We need the piece that closes the bottom of a narrow liquid channel in a spectrophotometer cell. Take the cell's underside as zero height.

The channel is 4 mm wide, between two black quartz glass walls. It is 10 mm long in the beam's direction, between two clear quartz glass windows. Your piece meets all four and must leave no gap. Its length helps to hold the windows 10 mm apart, within 0.01 mm. Its underside is flush with theirs and stands on the holder's floor.

The lowest beam has its bottom edge 4.5 mm up. Leave some clear liquid beneath it, but remember that each millimetre of depth costs the user 40 microlitres of sample. No light may pass through the piece.

It meets water, ethanol, acetone and dilute acids, and an autoclave at 121 °C. Quantity: 5,000 a year.

The piece touches quartz glass on four sides and has to be tight without anything that acetone or 121 °C could attack. I fuse it to its neighbours, so it must be quartz glass too, to shrink with them as they cool. The kind that is black throughout stops the light.

A plain block does the job: 4 mm wide, 10 mm long and 2.5 mm high. The first two sizes are the channel's own. The height is my choice. It puts the floor 2 mm under the beam's bottom edge, which keeps the floor and its seams out of the light. A thinner floor would add 40 microlitres of unread sample per millimetre.

It is sliced off a black bar. The floor and underside are ground, and the four seam faces are lapped and polished, to 0.005 mm across the width and the length. I add no bevels, because every edge of the block ends at a seam.

The model, in build123d:

```python
"""Base. Black block that spaces the walls and closes the channel."""

from build123d import *

PATH = 10
CHANNEL = 4
FLOOR = 2.5

with BuildPart() as base:
    with BuildSketch():
        Rectangle(CHANNEL, PATH)
    extrude(amount=FLOOR)

result = base.part
```
